Under the drone's belly hang four rubber mounts, and customers' cameras must bolt on below them. I need the plate in between, 60 a year.

From the centre of the plate, with y along the aircraft: the mounts are 10 mm across, at x ±38 and y ±76, each with a tapped M4 hole facing down. The camera's flange is 90 mm square, with four M4 holes on a 75 mm square; it comes up from below, and the mounts' screws must stay reachable with it in place. Air filters on the belly begin 90 mm ahead of the centre and 88 mm behind it.

The camera weighs 2.5 kg. A hard landing pulls down with 260 N in all, shared evenly by the mounts. It hangs outside in rain. Every gram comes off the flight time.

The mounts lie beyond the camera's flange, so the plate is a 90 mm square with four arms, each 14 mm wide, out to the mounts. At 166 mm long it stays 5 mm clear of the filters, and a driver reaches the mounts' screws beside the camera.

It is laser cut from 2 mm 6061-T6 and anodised against rain. All screw holes are 4.5 mm, for M4.

Landing puts 65 N on each arm, 31 mm from its root: 65 x 31 / 9.3 mm³ = 216 MPa, against 276 MPa yield. A thinner sheet of 1.5 mm would see 384 MPa and bend.

The 60 mm hole in the middle saves 15 g, and the notches between the arms another 25 g. The hole leaves two strips 15 mm wide. If the camera's flange didn't help at all, they would see 130 x 38.5 / 20 = 250 MPa. That is the tightest place, so the hole shouldn't grow.

The model, in CadQuery:

```python
"""Payload plate."""

import cadquery as cq

SIDES = (1, -1)
PAYLOAD_PLATE = (90, 166)
PAYLOAD_T = 2
PAYLOAD_HOLES = 75
MOUNT_PITCH = (76, 152)
CLEAR_4 = 4.5


def corners(wide, long):
    return [(x * wide / 2, y * long / 2) for x in SIDES for y in SIDES]


wide, long = PAYLOAD_PLATE
plate = (
    cq.Workplane("XY")
    .rect(wide, long)
    .extrude(PAYLOAD_T)
    .faces(">Z")
    .workplane()
    .pushPoints([(0, y * long / 2) for y in SIDES])
    .rect(2 * MOUNT_PITCH[0] - wide, long - wide)
    .cutBlind(-PAYLOAD_T)
    .edges("|Z")
    .fillet(6)
)

result = (
    plate.faces(">Z")
    .workplane(origin=(0, 0, PAYLOAD_T))
    .hole(2 * 30)
    .pushPoints(corners(*MOUNT_PITCH) + corners(PAYLOAD_HOLES, PAYLOAD_HOLES))
    .hole(CLEAR_4)
)
```
